On a toy's wheel axle, this pinion drives the mechanism that changes the face. It turns with the axle at 66 rpm, and also supports the axle in the gearbox. Yearly need: 120,000.

Datum: a shoulder on the axle; distances run away from it. The axle is 3.2 mm up to 7 (knurled from 0.5 to 6.5), then tapers to 2.9 mm by 7.5 and stays so.

- A 6.0 mm bearing bore in an ABS wall runs from about 0.7 to 6.9.
- A coil spring, 4.8 mm outside, presses on your end at 0 with about 5 N, pushing it off the shoulder.
- A 40-tooth crown gear of acetal, cut for a 10-tooth pinion of module 0.5 and shift +0.4, has its teeth from 14.5 to 16.0. Their tips lie 2.25 mm and their roots 3.3 mm from the axle's centre.
- The next bearing starts at 21.8.

The worst torque is 7 mN m, when a child holds the face.

Three jobs lie on one line, so one moulding does them all: teeth at one end, and a long 6 mm hub that is journal, spring seat and press fit.

The hub's bore is 3.16 mm for 7.5 mm, so it grips the whole knurl. That grip alone resists the spring, which pushes away from the shoulder. Beyond it the bore tapers from 3.13 to 2.94 mm and clears the 2.9 mm axle.

The hub narrows by draft to 5.7 mm at the spring, which still covers the 4.8 mm coil and leaves running play in the bearing.

The teeth are 3 mm wide for a crown rim of 1.5, with at least 0.7 mm over at each side, so axial play doesn't matter. At 7 mN m the tooth force is 7/2.5 = 2.8 N, about 13 MPa at the root. PA6 bears this and runs well on acetal. The 0.6 mm left between bore and tooth root is the thinnest place. Injection moulded.

The part in build123d (millimetres):

```python
"""Take-off pinion. Drives the face. Its long hub is pressed up to the axle's shoulder; it is the axle's journal in the gearbox wall, and the seat of the coil spring.

z = 0 is the toothed end. The shoulder, the brief's datum, lies at z = 16.7, and the brief's distances run from there toward -z."""

from math import acos, cos, degrees, dist, pi, radians, sin, tan
from build123d import *

DRAFT = 0.6
MODULE, PRESSURE, SHIFT, BACKLASH = 0.5, radians(20), 0.4, 0.1
CLUTCH_SPRING_X = -14.2
TAKE_OFF_TEETH = 10
CROWN_X = 11.5
CROWN_RIM = (9.7, 11.2)
TAKE_OFF_X, TAKE_OFF_W, TAKE_OFF_HUB, TAKE_OFF_SEAT = CROWN_X - CROWN_RIM[0] + 0.7, 3, 6, 7
SEAT_D = 3.2
JOURNAL_D = 2.9
GRIP = 0.04
UP = (Align.CENTER, Align.CENTER, Align.MIN)
CUT = Mode.SUBTRACT


def outline(*points):
    """A sketch inside a chain of points; a list of two points is an arc through the first to the second."""
    edges, last = [], points[0]
    for step in (*points[1:], points[0]):
        if isinstance(step, list):
            edges.append(Edge.make_three_point_arc(last, *step))
        elif dist(step, last) > 1e-6:
            edges.append(Edge.make_line(last, step))
        last = step[1] if isinstance(step, list) else step
    with BuildSketch() as sketch:
        add(Face(Wire(edges)))
    return sketch.sketch


def rise(sketch, z0, z1, draft=DRAFT, mode=Mode.ADD, on=Plane.XY):
    """Extrudes a sketch from height z0 to z1, up or down, narrowing by the draft."""
    solids = extrude(sketch, abs(z1 - z0), taper=draft, mode=Mode.PRIVATE).solids()
    add([on.location * Pos(0, 0, z0) * (s if z1 > z0 else s.mirror(Plane.XY)) for s in solids], mode=mode)


def pins(points, z0, z1, d, draft=DRAFT, mode=Mode.ADD, on=Plane.XY):
    """Round bosses, d across at height z0 and narrowing toward z1."""
    h = abs(z1 - z0)
    with Locations(*[on.location * Location((x, y, z0), (0 if z1 > z0 else 180, 0, 0)) for x, y in points]):
        Cone(d / 2, d / 2 - h * tan(radians(draft)), h, align=UP, mode=mode) if draft else Cylinder(d / 2, h, align=UP, mode=mode)


def holes(points, z0, z1, d, draft=0, on=Plane.XY):
    pins(points, z0, z1, d, draft, CUT, on)


def polar(r, angle):
    return r * cos(radians(angle)), r * sin(radians(angle))


def half_tooth(count, shift, r):
    """Half the angle that an involute tooth takes at radius r."""
    base = MODULE * count / 2 * cos(PRESSURE)
    lean = acos(base / max(r, base))
    return (pi / 2 + 2 * shift * tan(PRESSURE) - BACKLASH / 2 / MODULE) / count + tan(PRESSURE) - PRESSURE - tan(lean) + lean


def gear(count, z0, z1):
    """Involute teeth. A pinion has a tooth on the x axis and a wheel a gap, so that the train meshes as drawn."""
    shift = SHIFT if count < 20 else -SHIFT
    pitch = MODULE * count / 2
    root, tip = pitch - MODULE * (1.2 - shift), pitch + MODULE * min(1 + shift, 1.3)
    start = max(root, pitch * cos(PRESSURE))
    points = []
    for k in range(count):
        at = lambda r, side: polar(r, 360 * (k + (shift < 0) / 2) / count + side * degrees(half_tooth(count, shift, r)))
        mid = (start + tip) / 2
        points += [at(root, -1), at(start, -1), [at(mid, -1), at(tip, -1)], at(tip, 1), [at(mid, 1), at(start, 1)], at(root, 1)]
    rise(outline(*points), z0, z1, 0)


end = TAKE_OFF_X - CLUTCH_SPRING_X
with BuildPart() as pinion:
    gear(TAKE_OFF_TEETH, 0, TAKE_OFF_W)
    pins([(0, 0)], TAKE_OFF_W, end, TAKE_OFF_HUB)
    holes([(0, 0)], end, end - TAKE_OFF_SEAT - 0.5, SEAT_D - GRIP)
    holes([(0, 0)], end - TAKE_OFF_SEAT - 0.5, 0, JOURNAL_D + 0.23, DRAFT)

result = pinion.part
```
